Switch drives are built between two steel plates, each 5 mm thick, with 60 mm between them. This part spaces the plates and lets an M8 × 80 bolt clamp both to a rail behind. Depths count from the front plate's outer face. The rear plate, at 65 to 70 mm, has a 12 mm hole in which the part must stay by itself during assembly. Just before that plate, a 4 mm thick sliding sheet is guided by its 14.3 mm slot. In some places a spring hook of 4 mm wire pulls with 500 N at a depth of 22 mm; in others a latch with a 22.1 mm bore turns on the part and loads it with 2 kN near there. Behind that latch, at 30 to 60 mm, a rubber buffer of 36 mm with a 21 mm bore is pressed on the part; when the breaker opens, a lever strikes it at a depth of 42 mm with up to 18 J. The yearly need is 5,550.

One pillar serves every place, so it has the features of all of them. It is turned from free-cutting steel bar, in one chucking for most of its surfaces.

The body is 22 mm across, as the latch's bore asks. A step of 14 mm before the rear plate gives the sliding sheet 4.3 mm of room. The spigot, 12.04 mm, is a press fit and ends 0.2 mm short of the plate's back, so that the plate itself seats on the rail. The bore is 8.5 mm.

A groove 4.5 mm wide, down to 14 mm, holds the spring's hook; under the latch it holds grease. There the 2 kN load gives just under 90 MPa. The blow on the buffer bends it harder: the rubber is only 7 mm thick on the pillar, and 18 J, stopped over half of that, peak at about 10 kN and give some 330 MPa in the groove, if the plates don't hold the ends stiffly. A bolt preload of 15 kN adds 154 MPa of compression. Together that is some 480 MPa, well over the 375 MPa or so at which cold-drawn free-cutting steel yields, so under the latch the pillar as drawn is too weak. The 1,050 a year that stand there must have their groove only down to 20 mm, which still holds grease; the step before the rear plate is then the most loaded place, at about 270 MPa. The first drive's opening tests must show that this pillar stays straight. The shoulder on the rear plate is only 40 mm²: a bolt preload of 15 kN presses it with 375 MPa, which limits the tightening torque.

CAD program (build123d, mm):

```python
"""Pillar. Pressed into the rear plate; its step guides a slide or link against that plate. The groove takes the opening spring's hook, or grease."""

from collections import namedtuple
from build123d import *

TIGHT = 0.04
END_PLAY = 0.3
RAIL_Z = (704, 1108, 1352)
PLATE_T = 5
CAGE = 60
REAR = PLATE_T + CAGE
PILLAR_D, PILLAR_STEP, PILLAR_SPIGOT, PILLAR_BORE, PILLAR_GROOVE, SLIDE_T = 22, 14, 12, 8.5, 4.5, 4
SPRING_POST = (-130, RAIL_Z[2])
OPENING_PIN = (40, 1352)
Coil = namedtuple("Coil", "outer wire coils free")
Spring = namedtuple("Spring", "coil depth start start_pin end end_pin")
OPENING_SPRING = Spring(Coil(26, 4, 23, 140), 22, SPRING_POST, PILLAR_STEP, OPENING_PIN, 12)  # 340 to 500 N
CUT = Mode.SUBTRACT


def front(y):
    """Sketches on it are in (u, z); a negative amount extrudes backward."""
    return Plane.XZ.offset(-y)


def discs(d, *places, mode=Mode.ADD):
    with Locations(*(places or [(0, 0)])):
        Circle(d / 2, mode=mode)


def holes(d, *places):
    discs(d, *places, mode=CUT)


def outline(points, r=0, mode=Mode.ADD):
    """A polygon with its corners rounded; a third number is that corner's own radius or, if negative, its chamfer."""
    face = Face(Wire.make_polygon([Vector(*p[:2]) for p in points]))
    radii = [p[2] if len(p) > 2 else r for p in points]
    for radius in sorted(set(radii) - {0}):
        corners = [Vector(*p[:2]) for p, own in zip(points, radii) if own == radius]
        vertices = [v for v in face.vertices() if Vector(v) in corners]
        face = face.fillet_2d(radius, vertices) if radius > 0 else face.chamfer_2d(-radius, -radius, vertices)
    add(face if face.normal_at().Z > 0 else -face, mode=mode)


def boss(d, y0, y1, *places, mode=Mode.ADD):
    """Round, along y, at places (u, z)."""
    with Locations(*[(u, (y0 + y1) / 2, z) for u, z in places or [(0, 0)]]):
        Cylinder(d / 2, y1 - y0, rotation=(90, 0, 0), mode=mode)


def bore(d, y0, y1, *places):
    boss(d, y0, y1, *places, mode=CUT)


def turned(profile, r=0, mode=Mode.ADD, about=Axis.Z):
    """A profile of (diameter, length along the axis), revolved."""
    across = Vector(1, 0, 0)
    with BuildSketch(Plane(about.position, across, across.cross(about.direction)), mode=Mode.PRIVATE) as half:
        outline([(d / 2, *rest) for d, *rest in profile], r)
    revolve(half.sketch.faces(), about, mode=mode)


def spindle(profile, place=(0, 0), mode=Mode.ADD):
    """A solid profile of (diameter, y), revolved about the place (u, z)."""
    turned([(0, profile[0][1]), *profile, (0, profile[-1][1])], mode=mode, about=Axis((place[0], 0, place[1]), (0, 1, 0)))


step, end, spigot = REAR - SLIDE_T - END_PLAY, REAR + PLATE_T - 0.2, PILLAR_SPIGOT + TIGHT
with BuildPart() as pillar:
    spindle([(PILLAR_D - 1, PLATE_T), (PILLAR_D, PLATE_T + 0.5), (PILLAR_D, step - 0.5), (PILLAR_D - 1, step), (PILLAR_STEP, step), (PILLAR_STEP, REAR),
             (spigot, REAR), (spigot, end - 0.6), (spigot - 0.5, end)])
    with BuildSketch(front(OPENING_SPRING.depth)):
        Circle(PILLAR_D)
        holes(OPENING_SPRING.start_pin)
    extrude(amount=PILLAR_GROOVE / 2, both=True, mode=CUT)
    bore(PILLAR_BORE, PLATE_T, end)

result = pillar.part
```
